- Cover for a small servo motor on a robot's elbow, against spatter, dust and knocks.
- Datum: the flat land that the motor stands on, and the motor's axis.
- Inside: an 82 mm round flange for the first 12 mm, then a 60 mm square motor that ends 127 mm from the land.
- Two plugs leave the motor to the rear, 95 and 115 mm from the land, 19 and 13 mm thick. They are connected before the cover goes on.
- Three M4 threads in the land, forward and up from the axis: (−36, 61), (54, 45) and (55, −1) mm.
- The land reaches 52 mm behind the axis, 79 ahead, 58 below and 81 above.
- It must come off for service without unplugging the motor.
- 40 a year, with no moulds.

With no mould allowed and 40 a year to make, a deep shell with inside lugs suits nylon powder printing. It is PA12 with 3 mm walls, painted afterwards.

The hood stands 134 mm high, which leaves 4 mm over the motor's end. In plan it spreads forward and upward from the motor, because that is where the three threads are.

The plugs decide the rear wall. A closed hole would mean unplugging the motor, so a 24 mm slot runs 125 mm up from the rim. The hood slides on over both plugs, the thicker of which is 19 mm. The rest of the slot stays open, so some dust can get in.

The screws sit on 8 mm thick lugs at the rim, where they clamp straight onto the land. A long key reaches them through 9 mm holes in the crown, wide enough for a 7 mm screw head to pass. The crown's edge is well rounded, and the sides taper by 1°.

The part in CadQuery (millimetres):

```python
"""J4 hood, drawn in its place on the elbow: x points forward, y off the land and z up.
The land is y = 124, and the motor's axis stands at x = 181.7, z = 115.4."""

import math
import cadquery as cq

CLEARANCE = {4: 4.5}

J4_RISE = 215
J4_GEARS = (2, 17, 85)  # module, teeth of the pinion and of the wheel
MESH_GAP = 0.3  # between the pitch faces of the bought hypoid and mitre gears


def centres(gears):
    module, pinion, wheel = gears
    return module * (pinion + wheel) / 2


HOOD_WALL = 3
HOOD_LUG_T = 8
COUNTER_ANGLE = 35  # from straight under the forearm
COUNTER_Z = J4_RISE - centres(J4_GEARS) * math.cos(math.radians(COUNTER_ANGLE))
J4_RING_X = 190
J4_OFFSET = 16
J4_PINION_D = 16
J4_MOTOR_AT = (J4_RING_X - MESH_GAP - J4_PINION_D / 2, 124, COUNTER_Z - J4_OFFSET)  # on the housing's land
J4_FLANGE_T = 12
J4_HOOD = [(134, 80), (176, 64), (224, 76), (252, 114), (247, 172), (223, 189), (134, 189)]
J4_HOOD_L = 122 + J4_FLANGE_T
J4_HOOD_SCREWS = [(146, 176), (236, 160), (237, 114)]
J4_HOOD_SLOT = (24, 125)  # open to the rim, so that the hood slides over the motor's plugs

face = J4_MOTOR_AT[1]


def body(inset):
    """The drafted, rounded block of the hood, with its sides and end set in."""
    outline = cq.Sketch().polygon([*J4_HOOD, J4_HOOD[0]]).vertices().fillet(14).reset()
    if inset:
        outline = outline.wires().offset(-inset, mode="i").reset()
    return (
        cq.Workplane("XZ", origin=(0, face, 0))
        .placeSketch(outline)
        .extrude(inset - J4_HOOD_L, taper=1)
        .faces(">Y")
        .edges()
        .fillet(9 - inset)
    )


def screw_cylinders(y, d, length):
    """Cylinders on the screws' axes; a negative length points off the land."""
    return cq.Workplane("XZ", origin=(0, y, 0)).pushPoints(J4_HOOD_SCREWS).circle(d / 2).extrude(length)


width, length = J4_HOOD_SLOT
slot = (
    cq.Workplane("YZ", origin=(J4_HOOD[0][0] - 1, face, J4_MOTOR_AT[2]))
    .rect(2 * length, width)
    .extrude(3 * HOOD_WALL)
    .edges("|X")
    .fillet(width / 3)
)

result = (
    body(0)
    .cut(body(HOOD_WALL))
    .union(screw_cylinders(face, 21, -HOOD_LUG_T))
    .cut(screw_cylinders(face, CLEARANCE[4], -HOOD_LUG_T))
    .cut(screw_cylinders(face + J4_HOOD_L, 9, 10))
    .cut(slot)
)
```
